Design the body of a tea robot's wrist joint. Datum: where joint axis Z crosses branch axis X; sizes in mm.

- Gear: 70 diameter, seated at z -30, entering from the front; eight M3 screws on 62 from 22.5°, 5.7 engaged; a 3 mm dowel at x -31.
- Front clamping ring: 75 across, presses on the gear; its shoulder ends at z -43.6.
- Seal: 20 x 3, from z -29.
- Bearing and spring: 24 diameter, z -25 to -18.
- Stator: 50 diameter, from z -13.
- Rear plate: at z 11, three M3 screws on 60 from 77°.
- Cap: meets a plane through z 34, 15° off square, highest towards +X.
- Neighbouring link: a 72 flange at x 45, sunk 4 deep, under ten M3 screws on 62, the first 18° from +Z. The 3.8 head of its M2 locating screw stands in the recess's rim, 8° from +Z towards -Y. In its middle, within 22.4 diameter, screw heads can stand 2 proud and a wire bush 3.5, towards the barrel. Four wires enter there and pass the stator to the rear.

Peak torque is 34 N m about either axis. It is in full view and gets splashed. 300 a year.

Two crossing cylinders with rooms from three sides would mean much milling from solid, and 300 a year does not pay for a die-casting tool. Investment casting in A356 gives thin walls and a clean visible skin. The seats are then machined from front, rear and side, and the outside is powder-coated.

The barrel is 77 mm, with walls of 2.5 to 3.5 mm, and the branch 75, with a 4 mm wall that thins to 1.5 mm round the recess. The crotch is blended. The gear bore and seal seat step down from the front; the bearing seat opens to the rear. The stator sits in a sleeve with a 3.5 mm wall, and a trough round it saves metal. Three ribs tie the sleeve to the barrel and carry the rear plate's screws.

Behind the 72 mm recess the side face is pocketed between 2.4 mm ribs, with an 11 mm wide opening for the wires. The heaviest section is the ring behind the gear seat, which holds the threads. So a solid pad in the side face, z -10 to -32, takes the casting gate level with that ring and feeds it.

The part in CadQuery (millimetres):

```python
"""Small housing."""

import math
import cadquery as cq

WRIST_OFFSET = 102.5
PITCH = 0.5  # M3
RECESS, FLANGE_T, SPANNER_GAP = 4, 5, 5  # keyhole coupling
RIM_SLANT, BEAD, BEAD_W, CREASE_DRAFT = 15, 0.6, 3, 12
TIGHT = 0.02
CLOSE = 0.005  # play at the gear's pilot, the rotor's bearings and the rear plate: the wave generator runs true within 0.02
PLATE_ANGLE = 77
RIB_T = 2.4
SHOULDER_T = 1.5
WAVE_SPRING_H = 2
GATE_TOP, GATE_H, GATE_SUNK, GATE_R = -10, 22, 3, 1.5  # the housing's gate is level with the heavy ring behind the gear seat

barrel, neck, side, front, rim, top = 77, 75, 49, -43.5, 34, 59
crotch, crease, crease_r = 3.5, -24, 62
trough, gate_w = -4, 22
pilot, bolts, bolt, bolt_l, washer_t, bolt_circle, twist = 72, 10, 3, 12, 0.8, 62, 13
wall, rib_rings, window = 3, (13, 25), 11
# Size 17 short-cup strain wave unit, centred by its rim
gear_bore, cup, gear_seat = 70, 44, -30
gear_circle, gear_screws, gear_screw, gear_screw_l, gear_sunk = 62, 8, 3, 20, 3.2
dowel, dowel_l = 3, 10
bearing, bearing_w, seal, seal_w = 24, 5, 20, 3  # 6802 bearings
stator, stator_z = 50, -13
plate_z, plate_screw, post_r = 11, 3, 30

mount = side - RECESS
ring_z = mount - WRIST_OFFSET + FLANGE_T + SPANNER_GAP
bolt_reach = bolt_l - washer_t
web = gear_seat + 1
lip_z = web + seal_w
spring_z = lip_z + 1
bearing_z = spring_z + WAVE_SPRING_H
lock_angle = twist / 2 + 1.5
side_face = cq.Plane((mount, 0, 0), xDir=(0, 0, 1), normal=(1, 0, 0))
slant = math.radians(RIM_SLANT)
rim_plane = cq.Plane(
    (0, 0, rim),
    xDir=(math.cos(slant), 0, math.sin(slant)),
    normal=(-math.sin(slant), 0, math.cos(slant)),
)


def polar(r, angle):
    return r * math.cos(math.radians(angle)), r * math.sin(math.radians(angle))


def ring(d, count, start=0.0):
    return [polar(d / 2, start + k * 360 / count) for k in range(count)]


def above(z):
    """A face at height z that looks up."""
    return cq.Plane((0, 0, z), xDir=(1, 0, 0), normal=(0, 0, 1))


def below(z):
    """A face at height z that looks down."""
    return cq.Plane((0, 0, z), xDir=(1, 0, 0), normal=(0, 0, -1))


def turned(corners):
    """Revolves a half section of (radius, height) corners about the Z axis."""
    return cq.Workplane("XZ").polyline(corners).close().revolve(360, (0, 0, 0), (0, 1, 0))


def drill(face, spots, d, depth, core, core_depth):
    """Cutters for like blind holes in one face, each with the deeper and narrower hole of its drill."""
    tool = turned([
        (0, 0), (d / 2, 0), (d / 2, -depth), (core / 2, -depth),
        (core / 2, -core_depth), (0, -core_depth - 0.3 * core),
    ]).val()
    return cq.Workplane(face).pushPoints(spots).eachpoint(lambda loc: tool.moved(loc), True)


def tapped(face, spots, d, engaged):
    """Blind threads for screws that go in so far."""
    depth = round(engaged + 1.6 * PITCH, 1)
    return drill(face, spots, d, depth, d - PITCH, depth + 1.7 * PITCH)


def dowel_seat(face, spot, d, depth):
    """A blind hole that a dowel is pressed into."""
    return drill(face, [spot], d - TIGHT, depth, round(d - TIGHT - 0.2, 1), depth + 1)


def upright(r):
    """A long cylinder on the barrel's axis, with its seam away from the branch."""
    base = cq.Plane((0, 0, -barrel), xDir=(-1, 0, 0), normal=(0, 0, 1))
    return cq.Workplane(base).circle(r).extrude(2 * barrel)


def barrel_and_branch():
    branch = (
        cq.Workplane(cq.Plane((0, 0, 0), xDir=(0, 0, 1), normal=(1, 0, 0)))
        .circle(neck / 2)
        .extrude(barrel)
    )
    return (
        upright(barrel / 2)
        .union(branch)
        .edges()
        .filter(lambda e: e.geomType() not in ("LINE", "CIRCLE"))
        .fillet(crotch)
    )


def housing_skin():
    """The T of barrel and branch, with the curved creases at its output end and the bead at its slanted rim."""
    flare = barrel / 2 * math.tan(math.radians(CREASE_DRAFT))
    core = cq.Workplane("XY").circle(neck / 2).extrude(4 * barrel, both=True)
    ends = (
        cq.Workplane("XY")
        .box(2 * barrel, 2 * barrel, 2 * barrel, centered=(False, True, False))
        .translate((side - 2 * barrel, 0, front))
    )
    skin = barrel_and_branch().intersect(ends)
    for way in (1, -1):
        place = cq.Plane((-0.04 * barrel, 0, crease - crease_r), xDir=(0, 0, -1), normal=(0, way, 0))
        cone = cq.Solid.makeCone(crease_r - 1.5 * flare, crease_r + 1.5 * flare, barrel)
        skin = skin.cut(cq.Workplane(obj=cone.moved(place.location)).cut(core))
    bead = upright(barrel / 2 + BEAD).intersect(
        cq.Workplane(rim_plane).workplane(offset=-BEAD_W).rect(4 * barrel, 4 * barrel).extrude(2 * barrel)
    )
    over = cq.Workplane(rim_plane).rect(4 * barrel, 4 * barrel).extrude(2 * barrel)
    return skin.union(bead).cut(over)


def coupling_recess():
    """The pilot recess, and the notch for the locating screw's head."""
    recess = turned([
        (0, 0), (pilot / 2, 0), (pilot / 2, RECESS - 0.3), (pilot / 2 + 0.3, RECESS), (0, RECESS),
    ]).val().moved(side_face.location)
    notch = (
        cq.Workplane(side_face)
        .polarArray(pilot / 2 + 2, lock_angle, 360, 1)
        .rect(6, 4)
        .extrude(RECESS)
    )
    return cq.Workplane(obj=recess).union(notch)


def gear_room():
    """Seats of the gear unit and the oil seal"""
    r, lead = gear_bore / 2, 0.3
    lip = seal / 2 - SHOULDER_T
    return turned([
        (0, front), (r + lead, front), (r, front + lead), (r, gear_seat),
        (cup / 2 + 2, gear_seat), (cup / 2 + 1, web),
        (seal / 2 + lead, web), (seal / 2, web + lead), (seal / 2, lip_z),
        (lip, lip_z), (lip, spring_z), (0, spring_z),
    ])


def motor_room():
    """Seats of the floating front bearing and the stator, and the ribbed room round the stator's sleeve"""
    inside, hub, hub_top, floor = barrel / 2 - wall, bearing / 2 + 3, bearing_z + bearing_w, web + wall + 2
    seat, ledge, sleeve = (bearing + CLOSE) / 2, stator / 2 - 1.5, stator / 2 + 3.5
    lead, blend = 0.3, 1.5
    room = (
        cq.Workplane("XZ")
        .moveTo(0, spring_z)
        .lineTo(seat, spring_z)
        .lineTo(seat, hub_top - lead)
        .lineTo(seat + lead, hub_top)
        .lineTo(hub, hub_top)
        .lineTo(hub, floor + blend)
        .tangentArcPoint((hub + blend, floor), relative=False)
        .lineTo(ledge - blend, floor)
        .tangentArcPoint((ledge, floor + blend), relative=False)
        .lineTo(ledge, stator_z)
        .lineTo(stator / 2, stator_z)
        .lineTo(stator / 2, plate_z - lead)
        .lineTo(stator / 2 + lead, plate_z)
        .lineTo(sleeve, plate_z)
        .lineTo(sleeve, trough + blend)
        .tangentArcPoint((sleeve + blend, trough), relative=False)
        .lineTo(inside - blend, trough)
        .tangentArcPoint((inside, trough + blend), relative=False)
        .lineTo(inside, top)
        .lineTo(0, top)
        .close()
        .revolve(360, (0, 0, 0), (0, 1, 0))
    )
    posts = (
        cq.Workplane(above(trough - 1))
        .polarArray(post_r + 2, PLATE_ANGLE, 360, 3)
        .rect(11, 9)
        .extrude(plate_z - trough + 1)
    )
    pad = (  # a pad behind the coupling threads
        cq.Workplane("XY")
        .box(barrel, barrel, barrel, centered=(False, True, False))
        .translate((mount - bolt_l + 1.5, 0, trough - 1))
    )
    return room.cut(posts).cut(pad)


def side_pockets():
    """The pockets between the ribs of the side face, and the opening for the wires."""
    inner, middle = rib_rings
    depth = mount / 2
    pitch = 360 / bolts
    gate = (  # solid pad for the gate
        cq.Workplane(side_face)
        .center(GATE_TOP - pilot / 4, 0)
        .rect(pilot / 2, gate_w)
        .extrude(-depth)
    )
    ribs = (
        cq.Workplane(side_face)
        .polarArray((inner + middle) / 2, 1.5 * pitch, 360 - 3 * pitch, bolts - 2)
        .rect(middle - inner + 4, RIB_T)
        .extrude(-depth)
    )
    bosses = (
        cq.Workplane(side_face)
        .polarArray(middle + 1 + pilot / 8, pitch / 2, 360, bolts)
        .rect(pilot / 4, bolt + 4)
        .extrude(-depth)
    )
    inner_pockets = (
        cq.Workplane(side_face)
        .circle(middle)
        .circle(inner + RIB_T)
        .extrude(-depth)
        .cut(ribs)
        .cut(gate)
        .edges("|X")
        .filter(lambda e: math.isclose(abs(e.Center().y), gate_w / 2, abs_tol=1e-4))
        .fillet(GATE_R)
    )
    outer_pockets = (
        cq.Workplane(side_face)
        .circle(pilot / 2 - 2.5)
        .circle(middle + RIB_T)
        .extrude(-depth)
        .cut(bosses)
        .cut(gate)
    )
    # in the centre pocket the pad is milled back to clear the screw heads in the flange's middle
    milled = (
        cq.Workplane("XY")
        .box(mount, gate_w, GATE_H)
        .translate((mount / 2 - GATE_SUNK, 0, GATE_TOP - GATE_H / 2))
    )
    centre_pocket = cq.Workplane(side_face).circle(inner).extrude(-depth).cut(milled)
    reach = middle - window / 2 - 0.5
    opening = (
        cq.Workplane(side_face)
        .center(reach / 2, 0)
        .slot2D(reach + window, window)
        .extrude(stator / 2 + 4 - mount)
    )
    return (
        inner_pockets
        .union(outer_pockets)
        .union(centre_pocket)
        .cut(upright(barrel / 2))
        .union(opening)
    )


def housing_holes():
    grip = gear_seat - ring_z - gear_sunk
    return {
        "gear": tapped(below(gear_seat), ring(gear_circle, gear_screws, 180 / gear_screws), gear_screw, gear_screw_l - grip),
        "gear dowel": dowel_seat(below(gear_seat), (-gear_circle / 2, 0), dowel, dowel_l / 2),
        "plate": tapped(above(plate_z), ring(2 * post_r, 3, PLATE_ANGLE), plate_screw, 6),
        "coupling": tapped(side_face, ring(bolt_circle, bolts, 180 / bolts), bolt, bolt_reach - FLANGE_T),
    }


result = housing_skin().cut(coupling_recess())
for room in (gear_room(), motor_room(), side_pockets()):
    result = result.cut(room)
for holes in housing_holes().values():
    result = result.cut(holes)
```
